- Passes torque from a gearbox shaft to a wheel axle in line with it: 9 N m lasting, 15 N m peak, both ways, 27 rpm.
- Datum: the end face of the gearbox shaft; the axle starts 1 mm beyond it.
- Both shafts are 9.98 in diameter, each with a 3 x 3 x 16 key to DIN 6885. Key centres: 9.5 back on the gearbox shaft, 12 forward on the axle.
- The gearbox's boss lies 20.5 back, and the axle's shoulder 23 forward.
- The bore around it is 25 at its narrowest.
- The shafts may be out of line by 0.05. The coupling must not load the gearbox's bearings because of that.
- Sealed, greased space. 400 a year.

A plain keyed sleeve is enough, since the shafts are held in line by their housings. Its bore is 10.05 mm, which leaves 0.07 mm of float on each shaft. That exceeds the 0.05 mm they may stray, so the sleeve passes torque without forcing them straight.

The keys set the material. At 15 N m and a radius of 5.4 mm, each passes 2,780 N through a flank of about 13 x 1.2 mm, or 178 MPa. Quenched and tempered 42CrMo4 takes that through many reversals.

The sleeve is turned and reamed from bar, 17 mm in diameter, which leaves 2.1 mm over the keyway. One keyway runs right through, so a single broaching serves both keys and keeps them in line. At 42.4 mm long it fills the 43.5 mm between boss and shoulder and can't creep off either key. Blackening is enough in grease.

CAD program (CadQuery, mm):

```python
"""Coupling. z = 0 is its gearbox end, 19.7 back from the end face of the gearbox shaft, and +z runs toward the axle."""

import cadquery as cq

SHAFT_D = 10
KEY_B = 3
KEY_T2 = 1.4
COUPLING_D = 17
COUPLING_L = 42.4
COUPLING_BORE = 10.05  # it floats on the two shafts by 0.07, more than the 0.05 that they may be out of line

keyway = cq.Workplane("XY").box(SHAFT_D / 2 + KEY_T2, KEY_B, COUPLING_L, centered=(False, True, False))

result = (
    cq.Workplane("XY")
    .circle(COUPLING_D / 2)
    .circle(COUPLING_BORE / 2)
    .extrude(COUPLING_L)
    .edges("%CIRCLE")
    .chamfer(0.4)
    .cut(keyway)
)
```
